A robot plate hands compressed air to its tool through a spring-loaded poppet. This sleeve keeps the poppet in and holds the seal around it. Heights run from the ledge it sits on, outward positive.

- Hole in the aluminium plate: 26.5 mm wide to −2.65, its top 0.7 mm flared to 27.3 mm to lead the O-ring in, then M26 x 1.5 to −14.5. An O-ring 23.7 x 1.5 seals in the wide part.
- Poppet: 16.8 mm nose with a 45° shoulder that widens from +0.1 to 19 mm at −1. The sleeve stops it there; it opens by moving 10 mm inward.
- An O-ring 16.5 x 1.5 must seal on the nose, then on the tool's nipple of the same diameter, and stay in place.
- The tool's face comes to rest at +9.5.
- Air at 10 bar at most; spring force 41 N.
- Removable for seal changes. Yearly need: 300.

Thread and poppet leave a thin ring, so stainless 303 is turned from hexagon bar, 28 mm across flats. The hexagon is 6 mm high, 3.5 mm under the tool's face, and takes a 28 mm socket.

The bore is 17 mm, 0.1 mm a side around the nose. A groove 2 mm wide and 19.2 mm in diameter leaves 1.2 mm for the 1.5 mm cord: 20% squeeze, and walls on both sides that hold the ring when the poppet leaves it. Below, a 45 degree cone opens to 21 mm and stops the poppet's shoulder. The mouth flares to 21 mm as well, to lead the nipple in.

Under the hexagon a 24 mm neck carries the outer O-ring at 17% squeeze and gives the thread its relief. There the wall is thinnest, 1.5 mm. Air on 26.5 mm and the spring give about 590 N, under 6 MPa.

The part in build123d (millimetres):

```python
"""Coupling sleeve."""

from build123d import *

HEX_AF = 28
HEX_H = 6
NOSE_R = 8.5
THROAT_R = 10.5
SLEEVE_M = 26
SLEEVE_L = 12
SLEEVE_NECK = 2.65
NOSE_GLAND_R, NOSE_GLAND_Z, NOSE_GLAND_W = 9.6, 1, 2  # its O-ring seals on the poppet, then on the tool's nipple
SLEEVE_OUTSIDE = [(SLEEVE_M / 2 - 1, -SLEEVE_L), (SLEEVE_M / 2, 1 - SLEEVE_L), (SLEEVE_M / 2, 0), (15.8, 0), (15.8, HEX_H - 0.5),
                  (15, HEX_H)]
SLEEVE_INSIDE = [(THROAT_R, -SLEEVE_L), (THROAT_R, -2), (NOSE_R, 0), (NOSE_R, HEX_H - 2), (THROAT_R, HEX_H)]

with BuildPart() as sleeve:
    with BuildSketch(Plane.XZ):
        Polygon(*SLEEVE_OUTSIDE, *SLEEVE_INSIDE[::-1], align=None)
        with Locations((SLEEVE_M / 2, -SLEEVE_NECK / 2)):
            Rectangle(2, SLEEVE_NECK, mode=Mode.SUBTRACT)
        with Locations((NOSE_GLAND_R, NOSE_GLAND_Z)):
            Rectangle(2, NOSE_GLAND_W, align=(Align.MAX, Align.MIN), mode=Mode.SUBTRACT)
    revolve()
    with BuildSketch():
        RegularPolygon(HEX_AF / 2, 6, major_radius=False)
    extrude(amount=SLEEVE_L, both=True, mode=Mode.INTERSECT)

result = sleeve.part
```
